- Keeps the air tee of a gripper ring from lifting off its seat, and serves as a skid on that side of the robot. Two sit side by side; 10 a year.
- Datum: x along the robot from the middle of the holder, y outward from its axis.
- The tee's hose collars lie under the hook: 23 mm long in x, centred, with their tops at y = 38.5.
- Two brackets, 3 mm thick, have their outer faces at x = ±20.5. Each has a slot 3.4 mm wide, from y = 19.8 to 23.2.
- Everything should stay within 46 mm of the axis; the wet pipe wall is at 50 mm.
- Load: the robot's weight, 5 N. The air pressure presses the tee inward, away from the hook.
- Students take it off and put it back by hand.

The hook has to spring over two brackets and then stay, without screws. A flat C of 3 mm acetal does that, and the laser cuts it complete.

A bar 3.5 mm thick spans the collars with its underside at y = 39.3. The 0.8 mm gap is needed for fitting: spreading the legs makes the bar dip by about 0.6 mm, and a tighter bar would land on the collars first.

The legs are 3 mm wide and stand 1.5 mm clear of the brackets, so they can flex along most of their height. At the foot each turns inward to a catch that enters its slot by 1.5 mm. A slope on the catch leads it in.

The outer corners have a 12 mm radius and the inner ones 9 mm, which keeps the leg's width round the bend and lets the skid ride over pipe joints. The top is at y = 42.8. With the pair 10 mm either side of the middle, their edges are 44.3 mm from the axis.

The model, in build123d:

```python
"""Rear tee hook."""

from build123d import *

SHEET = 3
REAR_HUB = 29
REAR_HALF = REAR_HUB / 2 + SHEET
TEE_Y = 30
COLLAR_H = 17
TEE_HOOK_TIP = (20, 23)
TEE_HOOK_BAR = 3.5
TEE_HOOK_REACH = 4.5
TEE_HOOK_CORNER = 12
TEE_HOOK_PLAY = 0.8  # over the collar: the bar dips 0.6 while the hook is spread
CATCH = 1.5


def catch(face, tip):
    """A hook's tip, with its lead-in; it springs into a slot in that face."""
    return [(face, tip[0]), (face - CATCH, tip[0] + 1.2 * CATCH), (face - CATCH, tip[1]), (face, tip[1])]


half = REAR_HALF

face, under = half + SHEET, TEE_Y + COLLAR_H / 2 + TEE_HOOK_PLAY
end, top = face + TEE_HOOK_REACH, under + TEE_HOOK_BAR
inside, knee = end - SHEET, TEE_HOOK_TIP[0] + TEE_HOOK_REACH
with BuildPart() as hook:
    with BuildSketch():
        with BuildLine():
            FilletPolyline((0, top), (end, top), (end, knee), radius=TEE_HOOK_CORNER)
            JernArc((end, knee), (0, -1), TEE_HOOK_REACH, -90)
            Polyline(*catch(face, TEE_HOOK_TIP), (inside, knee))
            FilletPolyline((inside, knee), (inside, under), (0, under), radius=TEE_HOOK_CORNER - SHEET)
            mirror(about=Plane.YZ)
        make_face()
    extrude(amount=SHEET / 2, both=True)

result = hook.part
```
